Our gas head hangs in the chamber of a CVD belt furnace. Please design its long outer wall, which closes an exhaust passage full of hot spent gas and silica powder.

Heights count from the face of the chamber rim, whose opening is 134 × 324 mm. Wafers pass 212 mm below it; clear them by 2 mm when hot. The two end walls are 2 mm sheet, 123 mm wide, with outer faces 316 mm apart. The side walls cover their edges. A flange surrounds all four walls up to 5.5 mm. Two deck plates and the hood's outer plate meet the wall's top edge at 6.5 mm.

The lower edge reaches 400 °C while the top stays cooler. Gas should enter the passage mainly through its throat, 10 × 252 mm. On the bench the walls carry the head, 20 kg. We need 200 a year.

This wall must stay straight with a hot lower edge and a cooler top, and still clear the wafer.

It is a flat 304 sheet, 316 × 214.5 × 2 mm, laser cut. At 2 mm it matches the end walls, which helps the corner welds. The lower edge lies 208 mm below the rim, 4 mm above the wafer. Heated by 380 K over its full height it grows 208 × 17e-6 × 380 = 1.3 mm, which leaves 2.7 mm.

Lengthwise the hot edge wants to grow 316 × 17e-6 × 380 = 2.0 mm. Held by the cooler metal above, it could buckle. Three slits, each 0.8 mm wide and open at the bottom, give it 2.4 mm. They stand 110 mm apart and 130 mm high, so 78 mm of whole sheet remains below the rim and no slit opens to the room. Cold, they total 312 mm², 12% of the throat's area.

The model, in build123d:

```python
"""Side wall, drawn flat: y counts up from its lower edge, which hangs 208 mm below the chamber rim."""

from build123d import *

SHEET = 2
HALF_L = 158
TRAY_T = 1.5
SKIRT, RIM = TRAY_T, 216  # lower and upper edge of the walls, above the underside of a 1.5 mm bench tray; the chamber rim is at 209.5
SLIT_W, SLIT_H, SLIT_PITCH = 0.8, 130, 110  # let the hot skirt grow
ON_BASE = (Align.CENTER, Align.MIN)

with BuildPart() as wall:
    with BuildSketch():
        Rectangle(2 * HALF_L, RIM - SKIRT, align=ON_BASE)
        with GridLocations(SLIT_PITCH, 0, 3, 1):
            SlotOverall(2 * SLIT_H, SLIT_W, rotation=90, mode=Mode.SUBTRACT)
    extrude(amount=SHEET)

result = wall.part
```
